Background: tongs lift rolls of cloth, 330 to 400 mm across and up to 50 kg, and filled sacks. Each of the two jaws ends in a blade that slips under the load.

Requirements, measured from the jaw's axle with the jaw open:
- The blade is carried by four upright plates, 7.9 mm thick, centred 15.5 and 137.5 mm to either side of the jaw's middle. Their edges can be cut to follow it, and welded.
- It may occupy the space from 200 to 320 mm below the axle.
- It closes by swinging inward by 42°, and must then point under the roll.
- A stalled jaw presses with 1,060 N along its edge.
- It must hold a sack without cutting in, and snag neither cloth nor hands.
- It has to slide in between roll and pallet.

Output: 240 a year.

To slide under a roll the blade must be thin; to hold a sack it must be long. I make it 490 mm long from 3.04 mm S235 sheet, laser-cut and folded once.

A flat strip of 65 mm lies against the four plates. Below it a 38 mm lip turns inward by 25°, so that the edge leads under the roll as the jaw swings. The bend's inner radius is 5 mm, which leaves no sharp crease against the cloth. The plates can follow the bend and support the lip as well.

The blade overhangs the outer plates by about 103 mm. Spread along the edge, 1,060 N bends each overhang with 11.6 N m. Even taken as a flat strip, without the help of the fold, that is about 73 MPa.

All four corners are rounded to 15 mm, for cloth and hands alike. There are no holes; welds to the plates hold it.

Left square by the laser, the edges themselves would cut into sacks, cloth and hands. So they are ground round to a radius of 1 mm on both faces, all the way round, before the blade is welded on. Of the sheet's 3.04 mm, that leaves 1.04 mm flat between the two roundings.

CAD program (CadQuery, mm):

```python
"""Jaw blade. x = 0 is its upper edge, 205 below the jaw's axle; X points down and Z inward, and z = 0 lies against the plates."""

from math import cos, radians, sin
import cadquery as cq

T3 = 3.04
BLADE_L = 490
BLADE_FLAT = 65
BLADE_LIP = 38
BLADE_ANGLE = 25
BLADE_R = 5
BLADE_EDGE = 1  # ground round on both faces before welding, so that the edges don't cut
BLADE_FOLD = (BLADE_FLAT, BLADE_LIP, BLADE_ANGLE, BLADE_R, T3, BLADE_L, 15)  # round corners, so that they snag neither cloth nor hands


def folded(flat, leg, angle, radius, thickness, width, corner=0):
    """Sheet on z = 0 that runs along X for flat, turns up by angle, and runs on for leg."""

    def bend(r, turn):
        return flat + r * sin(radians(turn)), thickness + radius - r * cos(radians(turn))

    outer = radius + thickness
    sheet = (
        cq.Workplane("XZ")
        .lineTo(flat, 0)
        .threePointArc(bend(outer, angle / 2), bend(outer, angle))
        .polarLine(leg, angle)
        .polarLine(thickness, angle + 90)
        .lineTo(*bend(radius, angle)) if False else
        cq.Workplane("XZ")
        .lineTo(flat, 0)
        .threePointArc(bend(outer, angle / 2), bend(outer, angle))
        .polarLine(leg, angle)
        .polarLine(thickness, angle + 90)
        .polarLine(leg, angle + 180)
        .threePointArc(bend(radius, angle / 2), (flat, thickness))
        .lineTo(0, thickness)
        .close()
        .extrude(width / 2, both=True)
    )
    if corner:
        sheet = sheet.edges().filter(lambda edge: abs(edge.Length() - thickness) < 0.01).fillet(corner)
    return sheet


# All edges but the bend's, which run the blade's whole length, and the short ones through the sheet
result = (
    folded(*BLADE_FOLD)
    .edges()
    .filter(lambda edge: abs(edge.Length() - BLADE_L) > 0.01 and abs(edge.Length() - T3) > 0.01)
    .fillet(BLADE_EDGE)
)
```
